A servo motor's shaft, 5,000 a year, passes on 67 N m at peak while a belt pulls with 1470 N, 34.5 mm ahead of the mounting face, and up to 490 N act along it. Counted rearward from that face, it carries a pulley or hub with a 35 bore from -65, with a 10 x 8 x 51 key and an M8 end screw, which must stop short of the pilot at -3.2; a 40 mm lip seal from -0.7 to 6.3; a 45 x 19 bearing from 15.5, fixed both ways; a rotor core with a 50 bore from 52 to 157, on a 14 x 9 x 100 key, with a 4 mm ring web at each end; a 30 x 16 bearing from 188; and an encoder whose taper bore is 9 wide at 216 and narrows 1:10, drawn on by an M4 screw.

Everything slides on from an end, so the diameters climb to one collar, 56 across, between front bearing and rotor. The collar stops both. Circlip grooves of 42.5 and 28.6 secure the bearings.

Strength is no issue: at the root of the 35 end, bending is 1470 x 29.8 / 4209 = 10 MPa. C45 is chosen because it hardens by induction under the seal lip. The bar is turned from both ends, the keyways are milled, and the seats are ground between centres, with reliefs for the wheel.

A 39 shoulder at -4.7 stops a hub 1.5 short of the pilot. The bearing seats are 0.01 over size and the core seat 0.05, so neither works loose. Behind the core the shaft drops to 37, and the core slides over that freely. The encoder's taper starts 2 before its hub, so the hub seats on the cone and not on the shoulder.

CAD program (CadQuery, mm):

```python
"""Shaft."""

import math
import cadquery as cq

LEAD_IN = 0.5
SEAT_GRIP = 0.01
KEY_GRIP = 0.02  # P9 keyways
CORE_GRIP = 0.05  # rotor sheets on the shaft
FLANGE_T = 18
SEAL_D = 40
FRONT_D = 45
FRONT_W = 19
FRONT_Z = 15.5
FRONT_END = FRONT_Z + FRONT_W
HOUSING_L = 185
HOUSING_END = FLANGE_T + HOUSING_L
SHEET_T, SHEETS, STACK_Z = 0.5, 210, 52
STACK_L = SHEET_T * SHEETS
STACK_END = STACK_Z + STACK_L
CORE_SEAT_D = 50
RING_WEB = 4
CORE_KEY = (14, 9, 100)  # DIN 6885 A: width, height, length
CORE_KEY_SINK = 5.5
KEYWAY_R = 0.5
SHAFT_D, SHAFT_OUT, SHAFT_PLAY = 35, 65, 0.01
SHOULDER_Z, SHOULDER_D, ROOT_R, SEAL_LEAD_L = -4.7, 39, 0.6, 2  # a hub that is drawn against the shoulder stays 1.5 off the pilot
END_TAP, END_THREAD, END_CONE_D = 8, 22, 9
KEY = (10, 8, 51)
KEY_SINK = 5
KEY_Z = -34.5
COLLAR_D, BACK_D, RELIEF_W, RELIEF_H = 56, 37, 2, 0.4
BACK_R = 2
REAR_D = 30
REAR_W = 16
REAR_Z = 188
REAR_END = REAR_Z + REAR_W
CLIP_EDGE = 3.8  # of full shaft beyond a circlip's groove
FRONT_CLIP = dict(groove=42.5, slot=1.85, t=1.75, back=4.7, lug=6.7, hole=2.5, gap=5.6)  # DIN 471 45
REAR_CLIP = dict(groove=28.6, slot=1.6, t=1.5, back=3.5, lug=5, hole=2, gap=4)  # DIN 471 30
NECK_D, NECK_PROUD, HUB_TAP, HUB_THREAD, STUB_CONE_D = 20, 1, 4, 10, 5.5
STUB_D, STUB_TAPER, STUB_L, STUB_GAP = 9, 10, 12, 2  # the encoder's taper, 9 at 1:10, whose hub stays off the neck
SHIELD_T = 10
SHIELD_END = HOUSING_END + SHIELD_T
NECK_END = SHIELD_END + NECK_PROUD
HUB_Z, SHAFT_END = NECK_END + STUB_GAP, NECK_END + STUB_L


def tan(degrees):
    return math.tan(math.radians(degrees))


TAP_DRILL = {3: 2.5, 4: 3.3, 5: 4.2, 8: 6.8}
PITCH = {3: 0.5, 4: 0.7, 5: 0.8, 8: 1.25}
DRILL_POINT = 140


def half_section(points):
    """A solid from the corners (radius, z), revolved about Z."""
    return cq.Workplane("XZ").polyline(points).close().revolve(360, (0, 0, 0), (0, 1, 0))


def drill_depth(size, thread):
    """The full diameter of a tap drill goes this deep."""
    return thread + 1.6 * PITCH[size]


def tapped_hole(size, thread, cone):
    """A blind thread with a 60 degree countersink, from z = 0 down, with the rest of its drilled hole."""
    core, deep = TAP_DRILL[size] / 2, drill_depth(size, thread)
    return half_section([(0, 0), (cone / 2, 0), (size / 2, -(cone - size) / 2 / tan(30)), (size / 2, -thread),
                         (core, -thread), (core, -deep), (0, -deep - core / tan(DRILL_POINT / 2))])


COLLAR_END = STACK_Z - RING_WEB
CORE_SEAT_END = STACK_END + RING_WEB + 2
SHAFT_RADII = dict(end=(SHAFT_D - SHAFT_PLAY) / 2, seal=SEAL_D / 2, front=(FRONT_D + SEAT_GRIP) / 2, core=(CORE_SEAT_D + CORE_GRIP) / 2, rear=(REAR_D + SEAT_GRIP) / 2)
FRONT_SEAT_Z = FRONT_Z - FRONT_CLIP["slot"] - CLIP_EDGE
REAR_SEAT_END = REAR_END + REAR_CLIP["slot"] + CLIP_EDGE
SHAFT_GROOVES = [  # (floor diameter, from, to): two circlip grooves, and reliefs for the grinding wheel
    (FRONT_CLIP["groove"], FRONT_Z - FRONT_CLIP["slot"], FRONT_Z), (FRONT_D - 2 * RELIEF_H, FRONT_END - RELIEF_W, FRONT_END),
    (CORE_SEAT_D - 2 * RELIEF_H, COLLAR_END, COLLAR_END + RELIEF_W / 2), (REAR_D - 2 * RELIEF_H, REAR_Z, REAR_Z + RELIEF_W), (REAR_CLIP["groove"], REAR_END, REAR_END + REAR_CLIP["slot"])]


def stub_radius(z):
    return (STUB_D - (z - HUB_Z) / STUB_TAPER) / 2


def shaft_steps():
    """(radius, z) along the shaft: from the drive end to the collar, and from the encoder's end to the collar."""
    r, c = SHAFT_RADII, LEAD_IN
    front = [(r["end"] - c, -SHAFT_OUT), (r["end"], c - SHAFT_OUT), (r["end"], SHOULDER_Z), (SHOULDER_D / 2, SHOULDER_Z), (r["seal"], SHOULDER_Z + SEAL_LEAD_L),
             (r["seal"], FRONT_SEAT_Z), (r["front"] - c, FRONT_SEAT_Z), (r["front"], FRONT_SEAT_Z + c), (r["front"], FRONT_END), (COLLAR_D / 2 - c, FRONT_END), (COLLAR_D / 2, FRONT_END + c)]
    rear = [(stub_radius(SHAFT_END) - c, SHAFT_END), (stub_radius(SHAFT_END - c), SHAFT_END - c), (stub_radius(NECK_END), NECK_END),
            (NECK_D / 2 - c, NECK_END), (NECK_D / 2, NECK_END - c), (NECK_D / 2, REAR_SEAT_END),
            (r["rear"] - c, REAR_SEAT_END), (r["rear"], REAR_SEAT_END - c), (r["rear"], REAR_Z), (BACK_D / 2 - c, REAR_Z), (BACK_D / 2, REAR_Z - c), (BACK_D / 2, CORE_SEAT_END),
            (r["core"] - c, CORE_SEAT_END), (r["core"], CORE_SEAT_END - 3 * c), (r["core"], COLLAR_END), (COLLAR_D / 2 - c, COLLAR_END), (COLLAR_D / 2, COLLAR_END - c)]
    return front, rear


def round_edge(radius, z):
    """Picks the circular edge of this radius at this height."""
    return lambda e: e.geomType() == "CIRCLE" and abs(e.radius() - radius) < 1e-3 and abs(e.Center().z - z) < 1e-3


def key_seat(diameter, sink, z):
    """The floor of a keyway on the shaft's +X side, with its length along the shaft."""
    return cq.Plane(origin=(diameter / 2 - sink, 0, z), xDir=(0, 0, 1), normal=(1, 0, 0))


KEY_SEATS = [(key_seat(SHAFT_D, KEY_SINK, KEY_Z), KEY), (key_seat(CORE_SEAT_D, CORE_KEY_SINK, STACK_Z + STACK_L / 2), CORE_KEY)]

front, rear = shaft_steps()
shaft = half_section([(0, -SHAFT_OUT), *front, *rear[::-1], (0, SHAFT_END)])
shaft = shaft.edges().filter(round_edge(SHAFT_RADII["end"], SHOULDER_Z)).fillet(ROOT_R)
shaft = shaft.edges().filter(round_edge(BACK_D / 2, CORE_SEAT_END)).fillet(BACK_R)

for floor, z0, z1 in SHAFT_GROOVES:
    shaft = shaft.cut(cq.Workplane("XY", origin=(0, 0, z0)).circle((COLLAR_D + 1) / 2).circle(floor / 2).extrude(z1 - z0))

for seat, (width, height, length) in KEY_SEATS:
    keyway = cq.Workplane(seat).slot2D(length, width - KEY_GRIP).extrude(height).faces("<X").edges().fillet(KEYWAY_R)
    shaft = shaft.cut(keyway)

end_hole = tapped_hole(END_TAP, END_THREAD, END_CONE_D).rotate((0, 0, 0), (1, 0, 0), 180).translate((0, 0, -SHAFT_OUT))
hub_hole = tapped_hole(HUB_TAP, HUB_THREAD, STUB_CONE_D).translate((0, 0, SHAFT_END))
shaft = shaft.cut(end_hole).cut(hub_hole)

result = shaft
```
